Three liquid-filled cushions narrow the soft aortic root of a heart replica, and this part goes round them and takes their outward push. With the root's axis as datum, the cushions' backs lie on a 26 mm radius, each 30 mm long and about 90° wide, centred at 2°, 122° and 242°. Their film is polyether TPU. Their 2.9 mm filling stems point outward at 144°, 264° and 340°, midway along the length. The ring must go on sideways round a root that is already joined at both ends, and must open again by hand. At 50 kPa the cushions pull it with 34 N round the ring, and it must not stretch or the opening would drift. It may get wet. Fifteen are made a year.

A closed ring cannot pass the joined root, so this is a strap. Fabric 0.3 mm thick, coated with the same TPU as the cushions' film, hardly stretches, heat-seals to the cushions, and can be laser-cut flat with all its holes in one go.

The band is 30 mm wide, as long as the cushions. One end narrows to a 15 mm tongue, which passes through a 3 x 16 mm slit in the other end and runs on over the outside. Hook-and-loop patches sewn between the layers close it, so the tongue runs at 28.5 mm radius to leave them room.

The stem at 340° comes out under the tongue, which has a 7 x 4 mm eye for it. That leaves 11 mm of fabric: 34 / 11 = 3.1 N/mm at worst, against about 15 N/mm for the cloth.

The model, in CadQuery:

```python
"""Belt."""

import math
import cadquery as cq


def sin(angle):
    return math.sin(math.radians(angle))


def cos(angle):
    return math.cos(math.radians(angle))


FABRIC = 0.3
PORT_D = 3
BELT_R, BELT_WIDTH = 26, 30
CROSSING, CROSSING_HALF = 62, 14  # where the tongue passes the slit, and from there to where each end leaves the circle
TONGUE_WIDTH, TONGUE_SHOULDER, TONGUE_BEND_R, TONGUE_FLAT, TONGUE_END = 15, 2, 12, 0.5, -83
FLAP_LENGTH, SLIT_WIDTH, SLIT_LENGTH = 22, 3, TONGUE_WIDTH + 1
PATCH = 1.1
EYE_LENGTH, EYE_WIDTH = 7, 4  # in the tongue, for the port between the patches
SLIT_AT = BELT_R * sin(CROSSING_HALF) / cos(CROSSING_HALF)
TONGUE_R = BELT_R + FABRIC + 2 * PATCH
TONGUE_STRAIGHT = math.sqrt((TONGUE_R - TONGUE_BEND_R) ** 2 + TONGUE_FLAT**2 - (BELT_R - TONGUE_BEND_R) ** 2)
TONGUE_BEND = math.degrees(math.atan2(TONGUE_STRAIGHT, BELT_R - TONGUE_BEND_R) + math.atan2(TONGUE_FLAT, TONGUE_R - TONGUE_BEND_R))
CUSP_ANGLES = [CROSSING + 60 + 120 * k for k in range(3)]
CUSP_PORT, CUSP_WAYS = 22, (1, 1, -1)  # degrees from a cushion's middle to its stem, and to which side
CUSP_PORT_ANGLES = [angle + way * CUSP_PORT for angle, way in zip(CUSP_ANGLES, CUSP_WAYS)]


def polar(r, angle, start=(0, 0)):
    return (start[0] + r * cos(angle), start[1] + r * sin(angle))


def pocket_frame(angle, r=0):
    """At r from the root's axis: z points out at that angle, y along the axis."""
    return cq.Plane(origin=(*polar(r, angle), 0), xDir=(-sin(angle), cos(angle), 0), normal=(cos(angle), sin(angle), 0))


def tangent_frame(angle):
    """On the belt's inside at that angle: x runs anticlockwise, y along the aorta, z out."""
    return pocket_frame(angle, BELT_R)


def belt_line(t):
    """Points of the belt's face t above its inside: (from the tongue's shoulder round to the flap's end, from that shoulder to the tongue's end)."""
    flap, tongue = CROSSING - CROSSING_HALF, CROSSING + CROSSING_HALF
    knee, r = tongue - TONGUE_BEND, BELT_R + t
    shoulder = polar(TONGUE_SHOULDER, tongue - 90, polar(r, tongue))
    wrap = [shoulder, polar(r, tongue), polar(r, CROSSING + 180), polar(r, flap), polar(FLAP_LENGTH, flap + 90, polar(r, flap))]
    center = polar(TONGUE_FLAT, knee + 90, polar(TONGUE_R - TONGUE_BEND_R, knee))
    bend = [polar(TONGUE_BEND_R + t, a, center) for a in (tongue, tongue - TONGUE_BEND / 2, knee)]
    return wrap, [shoulder, *bend, *(polar(TONGUE_R + t, a) for a in (knee, (knee + TONGUE_END) / 2, TONGUE_END))]


def make_belt():
    """200-denier coated fabric, with a slit flap at one end and a tongue at the other."""
    (wrap_in, tongue_in), (wrap_out, tongue_out) = belt_line(0), belt_line(FABRIC)
    belt = (
        cq.Workplane("XY")
        .moveTo(*wrap_in[0])
        .lineTo(*wrap_in[1])
        .threePointArc(wrap_in[2], wrap_in[3])
        .lineTo(*wrap_in[4])
        .lineTo(*wrap_out[4])
        .lineTo(*wrap_out[3])
        .threePointArc(wrap_out[2], wrap_out[1])
        .lineTo(*wrap_out[0])
        .close()
        .extrude(BELT_WIDTH / 2, both=True)
    )
    slit = (
        cq.Workplane(tangent_frame(CROSSING - CROSSING_HALF))
        .transformed(offset=(SLIT_AT, 0, FABRIC / 2))
        .box(SLIT_WIDTH, SLIT_LENGTH, FABRIC + 0.1)
    )
    tongue = (
        cq.Workplane("XY")
        .moveTo(*tongue_in[0])
        .lineTo(*tongue_in[1])
        .threePointArc(tongue_in[2], tongue_in[3])
        .lineTo(*tongue_in[4])
        .threePointArc(tongue_in[5], tongue_in[6])
        .lineTo(*tongue_out[6])
        .threePointArc(tongue_out[5], tongue_out[4])
        .lineTo(*tongue_out[3])
        .threePointArc(tongue_out[2], tongue_out[1])
        .lineTo(*tongue_out[0])
        .close()
        .extrude(TONGUE_WIDTH / 2, both=True)
    )
    belt = belt.cut(slit).union(tongue)
    for angle in CUSP_PORT_ANGLES:
        belt = belt.cut(cq.Workplane(tangent_frame(angle)).circle(PORT_D / 2).extrude(1, both=True))
    eye = cq.Workplane(pocket_frame(CUSP_PORT_ANGLES[-1], TONGUE_R)).box(EYE_LENGTH, EYE_WIDTH, 2)
    return belt.cut(eye)


result = make_belt()
```
